- Closes the open side of a mains switch box and holds the box to a grinder's frame.
- Datum: the frame wall's outer face, at the middle of the box; x runs up, y to the rear.
- Box: 97 mm along x, 56 mm along y, 1 mm stainless, corners 5 mm outside. Two M3 screws hold it, through the middle of its rear wall and of its underside, each 12 mm out from the datum face.
- Frame wall: M4 screws at (-40, -20) and (42, -20), and an M4 earth stud at (-35, -8).
- A tug of 100 N on the cord reaches this part through the box.
- The box must come off from outside for service, with this part left in place.
- 4,000 a year.

The box's screws come in from the side, so the plate needs something to screw into that stands up inside the walls. I fold two tabs from the plate itself, one for each wall.

It is 304 stainless, 3 mm thick. That gives an M3 thread six turns in the tab, so no loose nuts are needed in a closed box. The tabs are 14 mm wide, and their outer faces lie against the box's walls. Bent to a 3 mm inside radius, each is flat from 6 to 18 mm out, with the screw in the middle of that flat.

The two screws stand at right angles to each other, so a tug along one is held across the other.

The plate is 94.4 by 53.4 mm and leaves 0.3 mm all round inside the box. Its three 4.5 mm holes match the frame's screws and the earth stud. It is laser cut, folded, then drilled and tapped, so the threads stay true to the bends.

CAD program (FreeCAD, mm):

```python
"""Box back."""

import math

import FreeCAD as App
import Part
from FreeCAD import Vector

BOX_L = 97
BOX_D = 56
BOX_WALL = 1
BOX_CORNER = 5
BACK_T, BACK_TAB, BACK_SCREWS, BOX_EARTH, TAB_SCREW_Z = 3, 14, [(-40, -20), (42, -20)], (-35, -8), 12
TAB_WALLS = [(90, BOX_D / 2), (180, BOX_L / 2)]  # the box is screwed on at its rear and its underside


def bent_tab():
    """A sheet-metal bend that starts at the origin, towards +x, and the flat leaf beyond it."""
    inner, outer = BACK_T, 2 * BACK_T
    top = outer + 12
    s = math.sqrt(0.5)
    y = -BACK_TAB / 2
    start = Vector(0, y, 0)
    outer_end = Vector(outer, y, outer)
    inner_start = Vector(outer - BACK_T, y, outer)
    end = Vector(0, y, BACK_T)
    profile = Part.Wire([
        Part.Arc(start, Vector(outer * s, y, outer - outer * s), outer_end).toShape(),
        Part.LineSegment(outer_end, Vector(outer, y, top)).toShape(),
        Part.LineSegment(Vector(outer, y, top), Vector(outer - BACK_T, y, top)).toShape(),
        Part.LineSegment(Vector(outer - BACK_T, y, top), inner_start).toShape(),
        Part.Arc(inner_start, Vector(inner * s, y, outer - inner * s), end).toShape(),
        Part.LineSegment(end, start).toShape(),
    ])
    tab = Part.Face(profile).extrude(Vector(0, BACK_TAB, 0))
    corners = [e for e in tab.Edges if e.CenterOfMass.z > top - 0.01 and e.BoundBox.XLength > 1]
    tab = tab.makeFillet(3, corners)
    return tab.cut(Part.makeCylinder(3 / 2, 10, Vector(0, 0, TAB_SCREW_Z), Vector(1, 0, 0)))  # M3


def box_back():
    """Closes the box and holds it by two tabs"""
    length = BOX_L - 2 * BOX_WALL - 0.6
    depth = BOX_D - 2 * BOX_WALL - 0.6
    back = Part.makeBox(length, depth, BACK_T, Vector(-length / 2, -depth / 2, 0))
    back = back.makeFillet(BOX_CORNER - BOX_WALL, [e for e in back.Edges if e.BoundBox.ZLength > 1])
    for x, y in [*BACK_SCREWS, BOX_EARTH]:
        back = back.cut(Part.makeCylinder(4.5 / 2, BACK_T, Vector(x, y, 0)))
    notch_width = BACK_TAB + 2 * BACK_T
    notch = Part.makeBox(10, notch_width, BACK_T, Vector(0, -notch_width / 2, 0))
    tab = bent_tab()
    for angle, wall in TAB_WALLS:
        root = Vector(wall - BOX_WALL - 2 * BACK_T, 0, 0)
        back = back.cut(notch.translated(root).rotated(Vector(0, 0, 0), Vector(0, 0, 1), angle))
        back = back.fuse(tab.translated(root).rotated(Vector(0, 0, 0), Vector(0, 0, 1), angle))
    return back.removeSplitter()


result = box_back()
Part.show(result)
```
